Design the white plate that closes the right flank, seen from the front, of a tracked indoor camera car and comes off with a screwdriver to free the track; 50,000 a year. From the floor (z), the centre plane (x) and the head's axis (y, rearward), it stops on a cell tube at x 52.9, y 9.5, z 16.5, whose bore is 19.7 mm at the mouth and in which the padded cell ends at x 36. Beside the bore, 45° up to the rear, opens a duct for the cell's leads, 5.1 mm wide at the mouth and reaching 11.45 mm from the tube's axis. The plate closes that too, and fills an arch in the body's fender, open below z 12.5, with two elliptic ends of 14.75 x 21.75 mm half axes, 66 mm apart from y -26.3, z 9 and raked up by 4° to the rear. The chassis takes 2 mm screws from below at x 15.5, y -4.5 and 22, seat height z 9.95, behind windows of 5.6 x 2.6 mm in its side wall (x 21.5, middle at z 8.9); the track loop between has its lower tooth tips at z 4.2 and over them a chassis skid up to z 7.3, the idler pin's 6.5 mm head ends at x 47.05 (y 39, z 16.5) and the drive wheel's hub at x 44.8 (y -28, z 16.5), and neither may work loose, even after a knock from the side.

Screws in the visible face would be simplest, but the track fills the room behind it. I send two flat arms, 5 x 2 mm at the tips, through the track loop to the screws under the floor. The face stays plain, and two screws free the plate without touching the body.

It is an ABS moulding 2.4 mm thick. The arms' screw holes lie across the tool's pull, so they need a slide. A hollow spigot 16.9 mm long enters the cell tube, locates the plate and holds the cell's pad; a bar across it stiffens it.

Two pegs stand 0.4 mm off the idler pin and 0.7 mm off the drive wheel's hub, so neither can creep off. A socket round the pin's head, with 0.25 mm of room, backs it when the car is knocked. Shallow rings and a slot, 0.5 mm deep, mark the outside.

The model, in build123d:

```python
"""Right side plate."""

from functools import cache
from math import radians, tan
from build123d import *

DRAFT = 0.6
CLEAR_R = 1.15
BOSS_R = 2.1
LEAD_IN = 0.3
FENDER_FRONT = -26.3
FENDER_Z = 8
FENDER_LENGTH = 66
FENDER_RAKE = 4
FENDER_OUT = 55.6
FENDER_RIM = 12.5
ARCH_Y, ARCH_Z = 14.6, 21.6  # half axes of the side plate's ends
PLATE_FOOT, PLATE_CORNER, PLATE_T = 4.5, 7.5, 2.4
PLATE_SCREWS = [(15.5, -4.5), (15.5, 22)]  # under the floor
ARM_W = 5
ARM_Z = 7.9
ARM_T = 2
ARM_TIP = 12.5
HUB_RINGS = [(-28, 16.5, 9), (39, 19, 11)]
AXLE_Z, FRONT_Y, REAR_Y = 16.5, -28, 39
SIDE_X = 21.5
TRACK_X = 37.8
HUB_END = 7
PIN_HEAD_D = 6.5
PIN_HEAD_H = 2
IDLER_PLAY = 0.25
CELL_Y, CELL_R, CELL_L = 9.5, 9.2, 68  # protected 18650
TUBE_R = 9.5
DUCT_W = 4.4
DUCT_H = 1.6
DUCT_LEAN = 45
PAD_FITTED = 2
SLOPE = tan(radians(DRAFT))
SIDE_IN = SIDE_X - 2
PIN_HEAD_X = TRACK_X + HUB_END + IDLER_PLAY
PLATE_FACE = FENDER_OUT - 0.3
PLATE_BACK = PLATE_FACE - PLATE_T
ADD, CUT, KEEP = Mode.ADD, Mode.SUBTRACT, Mode.INTERSECT
ON_BASE = (Align.CENTER, Align.CENTER, Align.MIN)


def point(axis, level, u, v):
    return Vector({"x": (level, u, v), "y": (u, level, v), "z": (u, v, level)}[axis])


def across(axis, level):
    return {"x": Plane.YZ.offset(level), "y": Plane.XZ.offset(-level), "z": Plane.XY.offset(level)}[axis]


def draw_out(sketch, axis, start, end, taper=0, mode=ADD):
    """Extrudes a sketch that lies at start as far as end; it narrows by the taper."""
    way = point(axis, 1 if end > start else -1, 0, 0)
    faces = [face if face.normal_at().dot(way) > 0 else -face for face in sketch.faces()]
    extrude(faces, abs(end - start), dir=way, taper=taper, mode=mode)


def prism(axis, start, end, corners, taper=0, mode=ADD, radius=0):
    with BuildSketch(across(axis, start)) as outline:
        Polygon(*corners, align=None)
        if radius:
            fillet(outline.vertices(), radius)
    draw_out(outline.sketch, axis, start, end, taper, mode)


def block(axis, start, end, u0, u1, v0, v1, taper=0, mode=ADD, radius=0):
    u0, u1, v0, v1 = *sorted((u0, u1)), *sorted((v0, v1))
    prism(axis, start, end, [(u0, v0), (u1, v0), (u1, v1), (u0, v1)], taper, mode, radius)


def rounds(axis, start, end, places, radius, end_radius=None, mode=ADD):
    """Pins, bosses or holes from start to end; conical if the end has a radius of its own."""
    way, length = point(axis, 1 if end > start else -1, 0, 0), abs(end - start)
    with Locations(*[Plane(point(axis, start, u, v), z_dir=way).location for u, v in places]):
        if end_radius is None:
            Cylinder(radius, length, align=ON_BASE, mode=mode)
        else:
            Cone(radius, end_radius, length, align=ON_BASE, mode=mode)


def bosses(axis, top, root, places, radius=BOSS_R):
    rounds(axis, top, root, places, radius, radius + abs(root - top) * SLOPE)


def side_outline(x, grow):
    """The side plate's outline: two elliptic ends on the fender's raked axis, cut off level at the fender's rim."""
    rake = Pos(FENDER_FRONT, FENDER_Z + 1) * Rot(0, 0, FENDER_RAKE)
    with BuildSketch() as arch:
        with Locations(rake, rake * Pos(FENDER_LENGTH, 0)):
            Ellipse(ARCH_Y + grow, ARCH_Z + grow)
        with Locations(rake):
            Rectangle(FENDER_LENGTH, 2 * (ARCH_Z + grow), align=(Align.MIN, Align.CENTER))
        with Locations((0, FENDER_RIM)):
            Rectangle(200, 60, align=(Align.CENTER, Align.MIN), mode=KEEP)
    return across("x", x) * arch.sketch


def tube_bore(x):
    return TUBE_R + (x - SIDE_IN) * SLOPE


def beside_cell(across_it, out):
    """A place in the duct for the cell's leads, as (y, z)."""
    way = Vector(across_it, out).rotate(Axis.Z, -DUCT_LEAN)
    return (CELL_Y + way.X, AXLE_Z + way.Y)


def duct(start, end, grow, radius, mode=ADD):
    """The duct's outline, grown by a wall or shrunk by a clearance; it narrows from its start."""
    grow += (start - SIDE_IN) * SLOPE
    half, top = DUCT_W / 2 + grow, TUBE_R + DUCT_H + grow
    prism("x", start, end, [beside_cell(-half, 7), beside_cell(half, 7), beside_cell(half, top), beside_cell(-half, top)], DRAFT, mode, radius)


def arms(start, end, room, mode=ADD):
    """The side plate's two arms, or with room their windows."""
    grow = (start - ARM_TIP) * SLOPE + room
    for _, y in PLATE_SCREWS:
        block("x", start, end, y - ARM_W / 2 - grow, y + ARM_W / 2 + grow, ARM_Z - grow, ARM_Z + ARM_T + grow, DRAFT, mode, 0.4 + grow)


@cache
def side_plate():
    """The right one. It stops on the cell's tube, which its spigot closes; two arms reach through the track to screws under the floor, so that it comes off by itself."""
    spigot = CELL_L / 2 + PAD_FITTED
    face = side_outline(PLATE_FACE, 0)
    box = face.bounding_box()
    with BuildSketch(across("x", PLATE_FACE)) as foot:
        with Locations((box.center().Y, PLATE_FOOT)):
            Rectangle(box.size.Y, FENDER_RIM - PLATE_FOOT, align=(Align.CENTER, Align.MIN))
        fillet(foot.vertices().group_by(Axis.Y)[0], PLATE_CORNER)
    with BuildPart() as plate:
        draw_out(face, "x", PLATE_FACE, PLATE_BACK)
        draw_out(foot.sketch, "x", PLATE_FACE, PLATE_BACK)
        with BuildSketch(across("x", PLATE_FACE)) as marks:
            for y, z, radius in HUB_RINGS:
                with Locations((y, z)):
                    Circle(radius)
                    Circle(radius - 1.1, mode=CUT)
            with Locations((-2, 16.5)):
                SlotOverall(18, 3.4, rotation=14)
        draw_out(marks.sketch, "x", PLATE_FACE, PLATE_FACE - 0.5, mode=CUT)
        # Arms with a chamfered tip
        arms(PLATE_BACK, ARM_TIP, 0)
        chamfer(plate.faces().group_by(Axis.X)[0].edges(), LEAD_IN)
        rounds("z", ARM_Z - 1, ARM_Z + ARM_T + 1, PLATE_SCREWS, CLEAR_R, mode=CUT)
        # Spigot, with a key that stops the duct's mouth
        centre = [(CELL_Y, AXLE_Z)]
        rounds("x", PLATE_BACK, spigot + 0.5, centre, tube_bore(PLATE_BACK) - 0.12, TUBE_R - 0.05)
        rounds("x", spigot + 0.5, spigot, centre, TUBE_R - 0.05, TUBE_R - 0.05 - LEAD_IN)
        duct(PLATE_BACK, PLATE_BACK - 4, -0.15, 0.4)
        rounds("x", PLATE_BACK, spigot, centre, CELL_R - 1.2, CELL_R - 0.95, CUT)
        block("x", PLATE_BACK, spigot, CELL_Y - 0.75, CELL_Y + 0.75, AXLE_Z - CELL_R + 0.5, AXLE_Z + CELL_R - 0.5, DRAFT)
        # A socket that backs the head of the idler's pin in a knock, and pegs that keep pin and drive wheel on
        mouth, socket, idler = PIN_HEAD_X + 0.3, PIN_HEAD_D / 2 + 0.25, [(REAR_Y, AXLE_Z)]
        rounds("x", mouth, PLATE_BACK, idler, socket + 1.3, socket + 1.45)
        rounds("x", mouth, PLATE_BACK, idler, socket, socket - 0.12, CUT)
        rounds("x", mouth, mouth + 2 * LEAD_IN, idler, socket + LEAD_IN, socket - LEAD_IN, CUT)
        for y, end in ((FRONT_Y, TRACK_X + HUB_END + 0.7), (REAR_Y, PIN_HEAD_X + PIN_HEAD_H + 0.4)):
            bosses("x", end, PLATE_BACK, [(y, AXLE_Z)], 1.1)
    return plate.part


result = side_plate()
```
